This removable panel closes a separator's drum opening and carries the drum's outer bearing. Its seat is a flat frame, 680 mm square with 160 mm corner radii. From its centre, seen from the drum, tapped M6 holes lie 329 mm out on each side, at the middle and 160 mm either way, and one in each corner 285 mm from both centre lines. Two 6 mm pins stand 329 mm out, 80 mm below centre on the right and 80 mm above on the left. The drum's 30 mm shaft passes 20 mm right and 25 mm below centre. Its bearing unit bolts on outside with four M10 screws on an 83 mm square, and brings up to 4 kN, about 15 mm off the panel. A chain guard takes four M6 screws, 230 mm left and 130 mm right, at 18 mm above and 152 mm below centre. Wet dust; 60 a year.

The load lies almost in the panel's own plane, so a flat plate serves without ribs. The 15 mm offset adds 4 kN × 15 mm = 60 N m, or about 360 N of pull on each of two bearing screws. I use 6 mm 304, laser cut to the frame's outline.

Nobody can hold a nut behind the panel once it is on. Weld nuts on the inner face take the bearing's screws, and the four holes are drilled 12.5 mm so that the nuts' 12.4 mm collars centre themselves before welding.

The shaft hole is 38 mm, 4 mm clear all round; the bearing's seals keep the dust out.

Holes for the frame's screws are 6.6 mm. Those for the pins are 6.3 mm, close enough to bring the bearing back within 0.15 mm, yet free enough to lift a heavy panel off. The guard's four holes are tapped in the plate, which gives them 6 mm of thread.

The part in FreeCAD (millimetres):

```python
"""Drive panel. The origin is the frame's centre, on the panel's inner face.

Seen from the drum, x points right, y down and z away. Heights named Z are measured up from the housing's foot.
"""

from math import cos, radians, sin
import FreeCAD as App
import Part
from FreeCAD import Vector

PLATE = 6
AXIS_X, AXIS_Z = 20, 407
CLEAR = {5: 5.5, 6: 6.6, 8: 9, 10: 11}  # clearance holes
HEAD_R = 282
SADDLE_R = HEAD_R + 3
UCF206 = dict(bore=30, side=108, bolts=83, flange=14, body=31, height=40.2, ring=(40, 38.1))
OPENING, OPENING_R, PANEL_HOLE = 620, 130, 38  # its lower corners pass two bars that carry the drum by its rims
OPENING_Z = AXIS_Z - SADDLE_R + OPENING / 2
GASKET, FRAME = (8, 12), 22  # the panel seats on its frame, and squeezes the sponge inside it by a third
PANEL_PITCH, PANEL_PIN = 160, (6, 20)
WELD_HOLE = 12.5
GUARD_X = (-215, 115)
GUARD_SCREW_Z = (280, 450)
GUARD_SCREWS = [(x, z) for x in (GUARD_X[0] - 15, GUARD_X[1] + 15) for z in GUARD_SCREW_Z]  # all inside the gasket


def polar(radius, angle):
    return radius * cos(radians(angle)), radius * sin(radians(angle))


def turn(point, angle):
    (x, y), (c, s) = point, polar(1, angle)
    return x * c - y * s, x * s + y * c


def panel_holes():
    """On the middle line of the panel's frame: the screws, and the two pins."""
    out = GASKET[0] + FRAME / 2
    side = [(OPENING / 2 + out, k * PANEL_PITCH) for k in (-1, 0, 1)]
    dx, dy = polar(OPENING_R + out, 45)
    corner = (OPENING / 2 - OPENING_R + dx, OPENING / 2 - OPENING_R + dy)
    pin = (OPENING / 2 + out, PANEL_PITCH / 2)
    screws = [turn(place, angle) for angle in (0, 90, 180, 270) for place in (*side, corner)]
    return screws, [turn(pin, angle) for angle in (0, 180)]


PANEL_SCREWS, PANEL_PINS = panel_holes()


def drills(points, diameter):
    return [Part.makeCylinder(diameter / 2, PLATE + 2, Vector(x, y, -1)) for x, y in points]


# The drive wall's opening, grown by a margin.
MARGIN = GASKET[0] + FRAME
side = OPENING + 2 * MARGIN

part = Part.makeBox(side, side, PLATE, Vector(-side / 2, -side / 2, 0))
part = part.makeFillet(OPENING_R + MARGIN, [e for e in part.Edges if e.BoundBox.ZLength > PLATE / 2])

axis_y = OPENING_Z - AXIS_Z
bolt = UCF206["bolts"] / 2
holes = drills(PANEL_SCREWS, CLEAR[6])
holes += drills(PANEL_PINS, PANEL_PIN[0] + 0.3)
holes += drills([(AXIS_X, axis_y)], PANEL_HOLE)
holes += drills([(AXIS_X + i * bolt, axis_y + j * bolt) for i in (-1, 1) for j in (-1, 1)], WELD_HOLE)
holes += drills([(x, OPENING_Z - z) for x, z in GUARD_SCREWS], 6)  # M6

result = part.cut(holes)
Part.show(result)
```
